Between the rubber chambers of a small air pump and its outlet cap sits this plate, 29 x 26 mm with 3.5 mm corners. Below it, in a rubber sheet, are two chambers of 10.6 mm bore at (±6.5, 0) and inlet flaps, 3.4 mm across in 5.4 mm windows, that open upward at (0, ±7.6); the +y flap feeds the +x chamber, the -y flap the other, and rubber beads seal 0.65 mm outside each such path. Above each chamber's middle goes a rubber umbrella valve, 6.4 mm across with a lip 0.4 mm wide, whose 1.6 mm stem suits a 1.2 mm thick wall and whose retaining head needs 1.3 mm below that; an O-ring of 21 mm bore seals on the top face, and ST2.2 screws pass at (±11, ±9.5).

The plate is 2.5 mm thick: 1.2 mm for the valve's stem plus a 1.3 mm recess for its head, which then can't touch the moving piston. It is moulded in ABS, with the top face formed by a polished cavity, because the valve lips seal there.

The same 1.3 mm depth serves all the recesses underneath. A 5.4 mm circle over each flap gives it room to open. From there a groove 1.8 mm wide runs to a point 4.3 mm from the chamber's centre, so it opens inside the 5.3 mm bore radius and stays within the sealing bead.

Each valve has four 1 mm outlet holes on a 2 mm radius. They end 2.5 mm from the centre, and the valve's lip lands from 2.8 to 3.2 mm, so it closes on unbroken plate. The screw holes are 2.6 mm and lie outside the O-ring.

The model, in FreeCAD:

```python
"""Valve plate."""

import math

import FreeCAD as App
import Part
from FreeCAD import Vector

CLEAR_D = 2.6
STACK_W = 29
STACK_D = 26
STACK_R = 3.5
PLATE_T = 2.5
CUP_X = 6.5
INLET_Y = 7.6
FLAP_WINDOW_D = 5.4
DUCT_W, DUCT_H, DUCT_MIDDLE, DUCT_END = 1.8, 1.3, (2.2, 5.7), (4.4, 3.8)
STEM_D = 1.6
OUTLET_D = 1
OUTLET_R = 2


def corners(x, y):
    return [(x, y), (-x, y), (-x, -y), (x, -y)]


def cylinders(points, diameter, height):
    return [Part.makeCylinder(diameter / 2, height, Vector(x, y, 0)) for x, y in points]


def slot(length, width, height):
    r = width / 2
    h = length / 2 - r
    outline = [
        Part.LineSegment(Vector(-h, -r, 0), Vector(h, -r, 0)),
        Part.Arc(Vector(h, -r, 0), Vector(h + r, 0, 0), Vector(h, r, 0)),
        Part.LineSegment(Vector(h, r, 0), Vector(-h, r, 0)),
        Part.Arc(Vector(-h, r, 0), Vector(-h - r, 0, 0), Vector(-h, -r, 0)),
    ]
    wire = Part.Wire([curve.toShape() for curve in outline])
    return Part.Face(wire).extrude(Vector(0, 0, height))


STACK_SCREWS = corners(STACK_W / 2 - STACK_R, STACK_D / 2 - STACK_R)
CUPS = [(CUP_X, 0), (-CUP_X, 0)]
INLETS = [(0, INLET_Y), (0, -INLET_Y)]
DUCTS = [DUCT_MIDDLE, (-DUCT_MIDDLE[0], -DUCT_MIDDLE[1])]
OUTLETS = [
    (x + dx, y + dy)
    for x, y in CUPS
    for dx, dy in [(OUTLET_R, 0), (0, OUTLET_R), (-OUTLET_R, 0), (0, -OUTLET_R)]
]

duct_dx, duct_dy = DUCT_END[0] - DUCT_MIDDLE[0], DUCT_END[1] - DUCT_MIDDLE[1]
duct_length = 2 * math.hypot(duct_dx, duct_dy) + DUCT_W
duct_angle = math.degrees(math.atan2(duct_dy, duct_dx))

plate = Part.makeBox(STACK_W, STACK_D, PLATE_T, Vector(-STACK_W / 2, -STACK_D / 2, 0))
plate = plate.makeFillet(STACK_R, [e for e in plate.Edges if e.BoundBox.ZLength > PLATE_T / 2])

# room for the flaps, and for the valves' heads clear of the pistons
windows = cylinders(INLETS + CUPS, FLAP_WINDOW_D, DUCT_H)
duct = slot(duct_length, DUCT_W, DUCT_H).rotated(Vector(0, 0, 0), Vector(0, 0, 1), duct_angle)
grooves = [duct.translated(Vector(x, y, 0)) for x, y in DUCTS]
plate = plate.cut(windows).cut(grooves)

holes = (
    cylinders(CUPS, STEM_D, PLATE_T)
    + cylinders(OUTLETS, OUTLET_D, PLATE_T)
    + cylinders(STACK_SCREWS, CLEAR_D, PLATE_T)
)
plate = plate.cut(holes).removeSplitter()

result = plate
Part.show(result)
```
